- Front ring of a dial pressure gauge. It clamps the window to the case for good and is the part the buyer sees first, so it should look solid at a middle price.
- Datum: the underside of the case's rim. This rim is 1 mm thick, 106 mm across, and flat underneath outside a diameter of 102.4 mm.
- On it lie a rubber seal, squeezed to 2 mm, and a window 106.6 mm across with a 2 mm edge radius. The window's front is 7 mm above the datum.
- It must hide the dial's edge, 96.5 mm across, and show the scale out to a radius of 38.3 mm.
- Free room: 120 mm across, and 14 mm in front of the datum.
- If the gauge bursts inside, 2 bar acts within the 101 mm seal: 0.2 x 8,012 mm² = 1.6 kN.
- 20,000 a year, for workshops with oil mist and splashes, -10 to +50 °C.

Since the joint never has to open, the ring can be rolled shut and needs no screws or thread. It is drawn as a shallow cup from 0.5 mm stainless 304, opened, polished, and rolled under the case's rim while the seal is held squeezed. The steel is ductile enough to roll and does not rust.

Inside, the skirt is 107 mm across and grips the 7 mm stack of rim, seal and window. The lip closes to 103 mm and so reaches 1.5 mm under the rim. With 1.6 kN spread round the middle of that overlap, each millimetre takes 4.9 N at a lever of 1.25 mm. This bends the lip with 6 x 4.9 x 1.25 / 0.5² = 147 MPa, under the steel's yield of about 210 MPa. The squeezed seal adds to that, so lip and front face must be tested.

The opening is 94 mm. It covers the dial's edge by 1.25 mm and leaves the scale free. Rounded to 2.5 mm at the front and 8 mm deep, the ring looks heavier than it is.

The model, in build123d:

```python
"""Bezel. As rolled shut."""

from build123d import *

CASE_T = 1
CASE_H = 31
SEAL_GAP = 2
WINDOW_T = 4
WINDOW_Z = CASE_H + SEAL_GAP
BEZEL_D, BEZEL_OPENING, BEZEL_T, BEZEL_CORNER = 108, 94, 0.5, 2.5
LIP_BORE, LIP_R = 103, 0.5  # the skirt is rolled in flat under the case's rim
BEZEL_Z = WINDOW_Z + WINDOW_T
BEZEL_GRIP = BEZEL_Z - (CASE_H - CASE_T)


def outline(corners):
    """A face from corners (x, y) and rounded corners (x, y, radius)."""
    with BuildSketch(mode=Mode.PRIVATE) as sketch:
        with BuildLine():
            Polyline([corner[:2] for corner in corners], close=True)
        make_face()
        for corner in corners:
            if len(corner) == 3:
                fillet(sketch.vertices().sort_by_distance(corner[:2])[0], corner[2])
    return sketch.sketch


def turned(corners):
    """A body of revolution about z from a half section (r, z)."""
    with BuildPart(mode=Mode.PRIVATE) as body:
        with BuildSketch(Plane.XZ):
            add(outline(corners))
        revolve(axis=Axis.Z)
    return body.part


def bezel_section(skirt):
    """The drawn ring's inner and outer line; z = 0 is the face that bears on the window."""
    inner_r, outer_r = BEZEL_D / 2 - BEZEL_T, BEZEL_D / 2
    inner = [(BEZEL_OPENING / 2, 0), (inner_r, 0, BEZEL_CORNER - BEZEL_T), (inner_r, -skirt)]
    outer = [(BEZEL_OPENING / 2, BEZEL_T), (outer_r, BEZEL_T, BEZEL_CORNER), (outer_r, -skirt)]
    return inner, outer


inner, outer = bezel_section(BEZEL_GRIP)
inner[-1:] = [(*inner[-1], LIP_R), (LIP_BORE / 2, -BEZEL_GRIP)]
outer[-1:] = [(BEZEL_D / 2, -BEZEL_GRIP - BEZEL_T, LIP_R + BEZEL_T), (LIP_BORE / 2, -BEZEL_GRIP - BEZEL_T)]
with BuildPart() as bezel:
    add(turned(outer + inner[::-1]))

result = bezel.part
```
